- Wheel body of a classroom robot car, between the drive shaft and a rubber tyre.
- Datum: the wheel's mid-plane on its axis, outward positive (mm).
- Shaft: 5.4 round, drafted to 5.2 at its end, 3.7 over two flats, ends at -8.6. It comes out of a gearbox boss whose face is at -17.1.
- Bolt heads on the gearbox reach -13.7, up to 24.6 from the axis.
- Tyre: 25 wide, open inside; its two sidewalls are 2.5 thick, 20 apart, and 50.3 across their inner edges when free. It is stretched by about 1.2 on the diameter and mustn't walk sideways.
- Load: 4 N at the tread, 0.11 N m through the shaft.
- Goes on and comes off by hand, without screws, and may not wobble.
- Quantity: 20,000 a year.

The shaft stops 8.6 mm short of the wheel's middle, so the hub has to reach in for it. It runs to -16.6 mm, 0.5 mm off the gearbox boss, and holds the shaft over 8 mm. The barrel ends at -12.5 mm, 1.2 mm clear of the bolt heads.

A socket tight enough to hold by itself would depend on hundredths in two mouldings. This one has 0.06 mm of play over the flats, and a small rib bites 0.1 mm into each; the ribs crush and take it out. Along the flats up to 0.3 mm is left, to be tested.

The tyre sits on 51.5 mm. Between its sidewalls a band 20.2 mm wide keeps it from walking; it is 0.85 mm high at its inner edge and falls to 0.5 mm at its outer edge, for draft.

The rim is moulded in ABS, its barrel 1.6 mm thick at the tyre's inner seat. At the outer seat the lip makes it 3.5 mm thick, and up to 4.3 mm under the band beside it, so it cools slowly and tends to sink there. Before the mould is cut, the lip's inner radius (LIP_R) must grow from 22.3 to 24.15 mm, which leaves 1.6 mm at this seat too. Five spokes 3 mm thick, each with a rib 1.2 mm thick behind it, join hub and barrel. The mould parts at the band's inner edge, where the tyre hides the gate.

The model, in CadQuery:

```python
"""Rim."""

import math
import cadquery as cq

TRACK = 129
MOTOR_TRACK = 75  # between the middles of the left and right gearboxes
TYRE_W = 25
RIM_R, LIP_R, LEDGE_R, RIM_WALL = 25.75, 22.3, 19.7, 1.6
BAND_H, BAND_W = 0.8, 20.2  # the band between the tyre's beads
SPOKES, SPOKE_TOP, SPOKE_BACK, SPOKE_TIP, SPOKE_ROOT_R, SPOKE_FILLET = 5, 11, 8, 4.6, 9.8, 3.5
DISH_R, DISH_FLOOR, CAP_R, CAP_TOP = 8.6, 7, 4.3, 9.3
RIB_T, RIB_H = 1.2, 3  # behind each spoke
HUB_D, HUB_CORE_D, HUB_SOCKET, HUB_PLAY = 8.6, 3.5, 8, 0.06
CRUSH_RIB_D, CRUSH = 1.2, 0.1  # a rib bites into each flat of the shaft
BOX_T = 18.8
DRAFT = 1
SHAFT_D = 5.4
SHAFT_FLATS = 3.7
SHAFT_OUT = 9
SLOPE = math.tan(math.radians(DRAFT))


def polar(radius, degrees):
    return radius * math.cos(math.radians(degrees)), radius * math.sin(math.radians(degrees))


def flatted(diameter, flats):
    """A circle with two flats across x."""
    return cq.Sketch().circle(diameter / 2).rect(flats, diameter + 1, mode="i")


def turned(*corners):
    """A turned shape, from (radius, z) corners."""
    return cq.Workplane("XZ").polyline(corners).close().revolve(360, (0, 0, 0), (0, 1, 0))


HUB_END = MOTOR_TRACK / 2 + BOX_T / 2 + SHAFT_OUT - HUB_SOCKET - TRACK / 2

face, band, ledge, floor = TYRE_W / 2, BAND_W / 2, SPOKE_BACK - RIM_WALL, DISH_FLOOR - RIM_WALL
bore, hub_root = RIM_R - RIM_WALL, HUB_D / 2 + (floor - HUB_END) * SLOPE
crush_rib = turned((0, 0.6), (CRUSH_RIB_D / 4, 0.6), (CRUSH_RIB_D / 2, 1.6), (CRUSH_RIB_D / 2, HUB_SOCKET), (0, HUB_SOCKET))

tip_angle = math.degrees(SPOKE_TIP / 2 / LIP_R)
points = [p for a in range(0, 360, 360 // SPOKES) for p in (
    polar(LIP_R + 1, a - tip_angle), polar(LIP_R + 1, a + tip_angle), polar(SPOKE_ROOT_R, a + 180 / SPOKES))]
root_box = cq.selectors.BoxSelector((-SPOKE_ROOT_R - 0.1, -SPOKE_ROOT_R - 0.1, -1), (SPOKE_ROOT_R + 0.1, SPOKE_ROOT_R + 0.1, 1))
star = cq.Sketch().polygon(points + points[:1]).vertices(root_box).fillet(SPOKE_FILLET).reset()

rim = (
    cq.Workplane("XY", origin=(0, 0, SPOKE_BACK))
    .placeSketch(star)
    .extrude(SPOKE_TOP - SPOKE_BACK - 0.5, taper=3)
    .faces(">Z").wires().toPending()
    .extrude(0.5, taper=40)
)
rim = rim.cut(turned((LIP_R - 1.5, SPOKE_TOP), (LIP_R + 2, SPOKE_TOP), (LIP_R + 2, SPOKE_BACK + 0.5), (LIP_R, SPOKE_BACK + 0.5)))  # the spokes' tips fall to the ledge
rim = rim.cut(cq.Workplane("XY", origin=(0, 0, SPOKE_TOP + 0.7)).polarArray(15, 0, 360, SPOKES).sphere(1.1))  # dimples
rim = rim.union(turned(
    (LEDGE_R, SPOKE_BACK), (LIP_R - 0.3, SPOKE_BACK), (LIP_R, face - 0.6), (LIP_R + 0.6, face), (RIM_R - 0.6, face), (RIM_R, face - 0.6), (RIM_R + 0.05, band),
    (RIM_R + BAND_H - 0.3, band - 0.2), (RIM_R + BAND_H + 0.05, -band), (RIM_R + 0.05, -band), (RIM_R, 0.4 - face), (RIM_R - 0.4, -face),
    (bore + 0.3, -face), (bore, 0.3 - face), (bore - 0.3, ledge - 0.6), (bore - 0.9, ledge), (LEDGE_R + 0.1, ledge)))  # barrel
rim = rim.union(turned(
    (0, HUB_END), (HUB_D / 2, HUB_END), (hub_root, floor - 0.6), (hub_root + 0.6, floor), (DISH_R, floor), (DISH_R + 0.9, SPOKE_BACK), (0, SPOKE_BACK)))  # hub
rim = rim.union(
    cq.Workplane("XY", origin=(0, 0, SPOKE_BACK))
    .polarArray((DISH_R - 1 + bore) / 2, 0, 360, SPOKES)
    .rect(bore - DISH_R + 1, RIB_T)
    .extrude(-RIB_H, taper=DRAFT)
)
rim = rim.union(turned((0, CAP_TOP), (CAP_R - 0.4, CAP_TOP), (CAP_R - 0.1, CAP_TOP - 0.3), (CAP_R, DISH_FLOOR), (0, DISH_FLOOR)))  # cap
rim = rim.cut(turned(
    (0, CAP_TOP), (CAP_R - 0.4, CAP_TOP), (CAP_R - 0.1, CAP_TOP - 0.3), (CAP_R, DISH_FLOOR), (DISH_R - 1.2, DISH_FLOOR), (DISH_R, SPOKE_TOP), (0, SPOKE_TOP)))  # dish
rim = rim.cut(
    cq.Workplane("XY", origin=(0, 0, HUB_END))  # socket for the TT gear motor's shaft
    .placeSketch(flatted(SHAFT_D + HUB_PLAY, SHAFT_FLATS + HUB_PLAY))
    .extrude(HUB_SOCKET)
)
rim = rim.faces("<Z").wires(cq.selectors.LengthNthSelector(0)).edges().chamfer(0.4)
for side in (1, -1):
    rim = rim.union(crush_rib.translate((side * (SHAFT_FLATS / 2 - CRUSH + CRUSH_RIB_D / 2), 0, HUB_END)))
rim = rim.cut(turned((0, HUB_END + 1), (HUB_CORE_D / 2, HUB_END + 1), (HUB_CORE_D / 2 - 0.35, CAP_TOP - RIM_WALL), (0, CAP_TOP - RIM_WALL)))

result = rim
```
